Subject: top of a drone's battery case. The user never opens it, and it must not feed a fire if a cell fails.

Datum: the tray's front face, y to the rear, z = 0 on its rim. The rim is 0.9 wide; the tray is 33.6 across, widens at the tail and ends at y 93.2.

Inside:
- a contact socket, 14.4 wide, in the middle of the front wall;
- a circuit board standing across the tray from y 5.8 to 6.8, its top at z -0.1, pushed forwards by the cells' foam;
- cells up to z -2.3, as far as y 68.4, which swell with age;
- a latch tongue in the tray's floor, hinged at y 70, free end at y 87.5, upper face at z -20.5. It needs 5° to release and should never bend beyond 7°.

The battery slides in under a deck at z 1.4. Make 50,000 a year, plus spares.

Since nobody opens the case, the lid is welded on by ultrasound, which needs no screws or clips. Flame-retardant PC-ABS, of a grade rated V-0 at 0.9 mm, meets the fire demand. The plate is 0.9 mm thick. A ridge 0.55 mm wide and 0.3 mm high runs along the rim and melts into it. Afterwards the top is at z 0.9, 0.5 mm under the deck, and the cells keep 2.3 mm for swelling. The front edge slopes to lead the battery in.

Short lips inside the tray's walls, with 0.15 mm play, place the lid for welding. Two ribs, one each side of the socket, stand in front of the circuit board and hold it against the foam's push.

Over the latch hangs a 2.6 mm post, nearly 19 mm long, at y 85.5. Once the ridge has melted, the tongue meets it at about 5.6°: short of the 7° limit, but with little to spare over the 5° for release, so this needs a test. All of this points the same way, so the tool opens straight.

The model, in CadQuery:

```python
"""Battery lid, drawn from the drone's origin: the tray's front face lies at y = -23.5 and its rim at z = 31.6."""

import math
from itertools import accumulate
import cadquery as cq

WALL = 1.2
RIB = 1.0
RIB_DRAFT = 0.6
SKIN_DRAFT = 3.0  # on textured faces
OUTLINE = [(20.7, -71), (22.2, -65), (23.8, -58), (25, -50), (25.8, -40), (26.3, -20), (26.3, 5), (26.1, 28), (25.3, 42), (24.3, 51), (23, 57), (21.2, 62), (18, 66), (13, 68.4), (6.5, 69.5), (0, 69.8)]
NOSE_Y, BROW_R = -74, 73
BELLY_Z = 8.6
SEAM_Z = 33
REVEAL = 0.15  # the battery's tail stands back this far from the drone's outline
TAIL_Y, TAIL_LEAN = 60, 3
PACK_HALF, PACK_Y, PACK_Z, PACK_TOP_Z, PACK_WALL, LID_T = 16.8, -23.5, BELLY_Z + WALL + 0.2, 31.6, 0.9, 0.9
PACK_NOSE = (1.5, 2.5)  # the lead-in, across and along
WELD_RIDGE, WELD_RIDGE_H = 0.55, 0.3  # the energy director; the lid is drawn standing on it, before it melts
LID_Z = PACK_TOP_Z + WELD_RIDGE_H
CELL_SIZE, CELL_Y = (30, 60, 9), 14.9  # pouch cell 903060; over the two cells 0.4 is left for their tapes and 2.3 for swelling
PACK_BOARD_Y = -17.7
CONTACT_W = 14.4
CONTACT_Z = 27
LATCH_T = 1.1
LATCH_YS = (46.5, 64)
LATCH_LIFT = 6.5
LATCH_STOP_Y, LATCH_STOP_D = 62, 2.6


def lean(height, angle):
    return abs(height) * math.tan(math.radians(angle))


def oblong(x0, x1, y0, y1):
    x0, x1 = sorted((x0, x1))
    return [(x0, y0), (x1, y0), (x1, y1), (x0, y1)]


def prism(plan, z_root, z_tip, draft=0.0):
    """A plan extruded from z_root to z_tip, narrowing by the draft."""
    return cq.Workplane("XY", origin=(0, 0, z_root)).polyline(plan).close().extrude(z_tip - z_root, taper=draft)


def body_plan(z, inset=0.0):
    """The body's outline at height z, drawn in by inset."""
    loop = [cq.Vector(x, y, z) for x, y in OUTLINE] + [cq.Vector(-x, y, z) for x, y in OUTLINE[-2::-1]]
    marks = [0.0, *accumulate((b - a).Length for a, b in zip(loop, loop[1:]))]
    curve = cq.Edge.makeSpline(loop, parameters=marks)
    points = []
    for p, mark in zip(loop[1:-1], marks[1:-1]):
        along = curve.tangentAt(mark, mode="parameter")
        points.append(p + cq.Vector(-along.y, along.x, 0) * inset)
    x = OUTLINE[0][0] - inset
    corner = cq.Vector(x, NOSE_Y + inset + x * x / (2 * BROW_R), z)
    other = cq.Vector(-x, corner.y, z)
    side = cq.Edge.makeSpline([corner, *points, other], parameters=marks)
    brow = cq.Edge.makeThreePointArc(other, cq.Vector(0, NOSE_Y + inset, z), corner)
    return cq.Wire.assembleEdges([side, brow])


def pack_plan(inset):
    across, along = PACK_NOSE
    half = [(PACK_HALF - across - 0.57 * inset, PACK_Y + inset), (PACK_HALF - inset, PACK_Y + along + 0.28 * inset), (PACK_HALF - inset, TAIL_Y + 2 + inset)]
    return [*half, *[(-x, y) for x, y in half[::-1]]]


def pack_notch():
    """The opening for the socket."""
    half, low, high = CONTACT_W / 2 + 0.1, CONTACT_Z - 0.1, PACK_TOP_Z + 2
    wide = half + lean(high - low, SKIN_DRAFT)
    profile = [(-half, low), (half, low), (wide, high), (-wide, high)]
    return cq.Workplane("XZ", origin=(0, PACK_Y, 0)).polyline(profile).close().extrude(2, both=True)


def board_rib(z_root, z_tip, xs):
    """A low rib in front of the protection board."""
    return prism(oblong(*xs, PACK_BOARD_Y - 0.1 - RIB, PACK_BOARD_Y - 0.1), z_root, z_tip)


tail_front = TAIL_Y + lean(SEAM_Z - PACK_TOP_Z, TAIL_LEAN)


def under_lid(inset, z_root, z_tip, slope=30):
    """What lies within the tray's rim, drawn in by inset at z_root, with sides that slope further in toward z_tip."""
    drawn_in = inset + lean(z_tip - z_root, slope)
    tail = cq.Solid.makeLoft([body_plan(z_root, REVEAL + inset), body_plan(z_tip, REVEAL + drawn_in)])
    return (
        cq.Workplane(obj=tail)
        .intersect(prism(oblong(-30, 30, tail_front + inset, TAIL_Y + 20), z_root, z_tip, slope))
        .union(prism(pack_plan(inset), z_root, z_tip, slope))
    )


inside = PACK_WALL + 0.15
ridge = (
    under_lid((PACK_WALL - WELD_RIDGE) / 2, LID_Z, PACK_TOP_Z)
    .cut(under_lid((PACK_WALL + WELD_RIDGE) / 2 - lean(WELD_RIDGE_H, 30), PACK_TOP_Z, LID_Z))
    .cut(pack_notch())
)

top = LID_Z + LID_T
tail = cq.Solid.extrudeLinear(body_plan(LID_Z, REVEAL), [], cq.Vector(0, 0, LID_T))
lead_in = (
    cq.Workplane("YZ")
    .polyline([(PACK_Y + 1, top), (PACK_Y - 1, top - 0.8), (PACK_Y - 1, top)])
    .close()
    .extrude(PACK_HALF + 1, both=True)
)
lid = (
    cq.Workplane(obj=tail)
    .intersect(prism(oblong(-30, 30, tail_front, TAIL_Y + 20), LID_Z, top))
    .union(prism(pack_plan(0), LID_Z, top))
    .cut(lead_in)
    .union(ridge)
)

for side in (1, -1):  # lips inside the tray's walls set the lid for welding, and a rib holds the board
    x = side * (PACK_HALF - inside)
    lid = (
        lid.union(prism(oblong(x, x - side * RIB, CELL_Y + CELL_SIZE[1] / 2 + 1.5, TAIL_Y), LID_Z, PACK_TOP_Z - 1.2, 5))
        .union(prism(oblong(side * (CONTACT_W / 2 + 1.5), x - side * PACK_NOSE[0], PACK_Y + inside, PACK_Y + inside + RIB), LID_Z, PACK_TOP_Z - 1.2, 5))
        .union(board_rib(LID_Z, PACK_TOP_Z - 1, (x, side * (CONTACT_W / 2 + 1))))
    )

# the latch can be pressed in no further than to this post
reach = LATCH_STOP_Y + LATCH_STOP_D / 2 - LATCH_YS[0]
post_z = PACK_Z + LATCH_T + lean(reach, LATCH_LIFT) + 0.05
post_h = LID_Z - post_z
post = cq.Solid.makeCone(LATCH_STOP_D / 2, LATCH_STOP_D / 2 + lean(post_h, RIB_DRAFT), post_h, cq.Vector(0, LATCH_STOP_Y, post_z), cq.Vector(0, 0, 1))
lid = lid.union(cq.Workplane(obj=post))

result = lid
```
